A small robot arm stands on a tower, whose steel foot is screwed to the 2 mm ABS deck of a candy machine. This part lies under the deck and takes the other end of that joint. Six M3 screws come down through foot and deck at x ±45.5 and y -35, 0 and 35, and end 4.8 mm below the deck's underside. A blocked arm can load the joint with 4.1 N m about x. Wires pass through the deck at x 0, y 14, and an earth stud with its nuts needs a 12 mm way at x 0, y -21. Round wells leave 106 mm between their walls. One fitter holds the part up under the deck while driving the screws from above. Quantity: 1,000 a year.

ABS creeps under small washers, so the clamping force should spread over a frame as large as the foot. This one measures 102 x 84 mm and leaves 2 mm to each well.

A fitter with one hand on the plate cannot also hold six nuts, so the threads are in the plate itself. At 5 mm thick it gives each M3 screw nearly ten turns, and the screw's end stays inside the plate. The load is light: 4.1 N m over the 70 mm between the end rows is 59 N, shared by two screws.

An 80 x 70 mm window clears wires and earth stud. It leaves 11 mm wide sides with the screws on their middle line.

Aluminium 5052 is light and can be tapped. The outline is laser-cut, then the six holes are drilled and tapped in a jig.

The part in build123d (millimetres):

```python
"""Backing plate."""

from build123d import *

FOOT_W, FOOT_L, FOOT_Y, FOOT_PITCH, FOOT_SCREW_X = 102, 84, 51, 35, 45.5
FOOT_SCREWS = [(s * FOOT_SCREW_X, FOOT_Y + k * FOOT_PITCH) for s in (1, -1) for k in (-1, 0, 1)]
BACKING_T = 5
BACKING_WINDOW = (80, 70)

with BuildPart() as plate:
    with BuildSketch():
        RectangleRounded(FOOT_W, FOOT_L, 4)
        RectangleRounded(*BACKING_WINDOW, 6, mode=Mode.SUBTRACT)
        with Locations(*[(x, y - FOOT_Y) for x, y in FOOT_SCREWS]):
            Circle(1.5, mode=Mode.SUBTRACT)  # M3
    extrude(amount=BACKING_T)

result = plate.part
```
